The rear edge of a platform needs horizontal rails between two square posts. The facing sides of the posts are flat, vertical and 870 mm apart. Two rails, one above the other, are welded into each such bay, and a machine has two bays. That makes 120 rails a year.

People hold the upper rail with gloved hands and lean on it. Design for 1 kN at mid-span in any direction, and do not count on the end welds to stiffen it. It is used indoors and painted.

With free ends, 1 kN at the middle of 870 mm gives 1000 × 870 / 4 = 218 N m. Because the load can come from any direction, round tube is the natural section, and it is comfortable to grip.

A 26 mm tube with a 3 mm wall has a modulus of 1120 mm³ and works at 194 MPa, inside the 235 MPa yield of S235. A 2 mm wall would reach about 260 MPa and start to yield. The welds stiffen the ends in practice, which adds margin.

The posts are flat, so the rail is simply sawn square to 870 mm. It needs no notching, bending or drilling, and the upper and lower rails are the same piece.

The part in CadQuery (millimetres):

```python
"""Outer rear rail."""

import cadquery as cq


def box_tube(w, h, wall):
    return {"type": "box", "w": w, "h": h, "wall": wall, "r": 1.5 * wall}


def pipe(d, wall):
    return {"type": "tube", "d": d, "wall": wall}


RAIL_TUBE = pipe(26, 3)
JOIST_X = (-1910, -1150, -575, 0, 575, 1150, 1910)
FENCE_POST = box_tube(40, 40, 5)
FENCE_X = JOIST_X[-1]
FENCE_MID_X = 1000
OUTER_RAIL_L = FENCE_X - FENCE_MID_X - FENCE_POST["w"]

stock = RAIL_TUBE
length = OUTER_RAIL_L

result = (
    cq.Workplane("XY")
    .circle(stock["d"] / 2)
    .circle(stock["d"] / 2 - stock["wall"])
    .extrude(length)
)
```
